Two of the servo motors on a robot arm carry their encoder bare on the rear face. Design the cover that protects it from grinding dust, splashes (IP54) and knocks. The datum is the motor's rear face and axis.

- Encoder: 46 mm across, 12 mm high. Its 3.8 mm cable leaves sideways, 5 mm above the face, toward the middle of one of the motor's flats and midway between two fixing points.
- Fixing points: four M3 threads at the corners of a 72 mm square.
- The motor is 130 mm across flats with cut corners; stay inside that outline.
- A rubber sheet 0.5 mm thick will be cut to suit the cover's foot, and is squeezed to 0.4.
- The cable passes a bought slide-in grommet. It fits a notch 9 mm wide at the foot, 8 at the top and 8.5 high, in a wall up to 2.3 mm thick. Its outer flange is 13 mm wide.
- Two per arm, 2,000 a year.

At 2,000 a year a mould pays, and glass-filled PBT is stiff and stands oil. Everything is drawn along the axis: the walls have 1.5° of draft, and the cable notch is open at the foot, so it needs no side core.

The walls are 2 mm, which the grommet accepts, and 2.8 mm across the foot's cut-back corners. The foot is a cross 92 mm over its arms. Its cut-back corners leave the four M3 screws outside the sealed room, on ears 7 mm wide and 2 mm thick, so no screw hole can leak inward.

A lip of 1.5 mm round the foot widens the face on the rubber from 2 to 3.5 mm along the arms. The lip stops 7 mm either side of the notch's middle, so that the grommet's 13 mm flange lies flat on the wall.

Above 11 mm the cross steps in to an octagon 80 mm across, which rises to 35 mm. The top edges are rounded by 1 mm.

The part in CadQuery (millimetres):

```python
"""Large cap. z = 0 is its foot, 0.4 mm off the motor's rear face on the squeezed rubber; z runs away from the motor, x toward the cable."""

import math
import cadquery as cq


def corners(u, v):
    return [(u, v), (-u, v), (-u, -v), (u, -v)]


CAP_WALL = 2
CAP_DRAFT = 1.5
BIG_CAP_BASE = [(46, 29), (35, 29), (29, 35), (29, 46)]  # one corner of four
BIG_CAP, BIG_CAP_LIP, BIG_CAP_STEP, BIG_CAP_HIGH = 80, 1.5, 11, 35
CAP_SCREW = 36
CAP_SIDE = BIG_CAP_BASE[0][0]
CLEAR = {3: 3.4}


def fourfold(corner):
    return [(u * c - v * s, u * s + v * c) for c, s in ((1, 0), (0, 1), (-1, 0), (0, -1)) for u, v in corner]


def octagon(across):
    flat = across * math.tan(math.pi / 8)
    return fourfold([(across / 2, flat / 2), (flat / 2, across / 2)])


def cap_body(wall=0):
    """The cap's drafted outside, or with a wall the room inside it."""
    top = (
        cq.Workplane("XY")
        .polyline(octagon(BIG_CAP - 2 * wall))
        .close()
        .extrude(BIG_CAP_HIGH - wall, taper=CAP_DRAFT)
    )
    return (
        cq.Workplane("XY")
        .polyline(fourfold([(u - wall, v - wall) for u, v in BIG_CAP_BASE]))
        .close()
        .extrude(BIG_CAP_STEP - wall, taper=CAP_DRAFT)
        .union(top)
        .faces(">Z")
        .edges()
        .fillet(1)
    )


def grommet_notch(low, high, grow=0):
    return (
        cq.Workplane("YZ", origin=(low, 0, 0))
        .polyline([(-4.5 - grow, 0), (4.5 + grow, 0), (4 + grow, 8.5), (-4 - grow, 8.5)])
        .close()
        .extrude(high - low)
        .edges("|X and >Z")
        .fillet(2)
    )


lip = (
    cq.Workplane("XY")
    .polyline(fourfold([(u + BIG_CAP_LIP, v + BIG_CAP_LIP) for u, v in BIG_CAP_BASE]))
    .close()
    .extrude(CAP_WALL)
    .cut(grommet_notch(0, BIG_CAP, 2.5))
)

screw_radius = math.hypot(CAP_SCREW, CAP_SCREW)
screw_lugs = (
    cq.Workplane("XY")
    .polarArray(0.93 * screw_radius, 45, 360, 4)
    .slot2D(0.14 * screw_radius + 7, 7)
    .extrude(CAP_WALL)
)

screw_holes = (
    cq.Workplane("XY")
    .pushPoints(corners(CAP_SCREW, CAP_SCREW))
    .circle(CLEAR[3] / 2)
    .extrude(CAP_WALL)
)

result = (
    lip.union(cap_body())
    .union(screw_lugs)
    .cut(cap_body(CAP_WALL))
    .cut(grommet_notch(CAP_SIDE - 5, CAP_SIDE + 1))
    .cut(screw_holes)
)
```
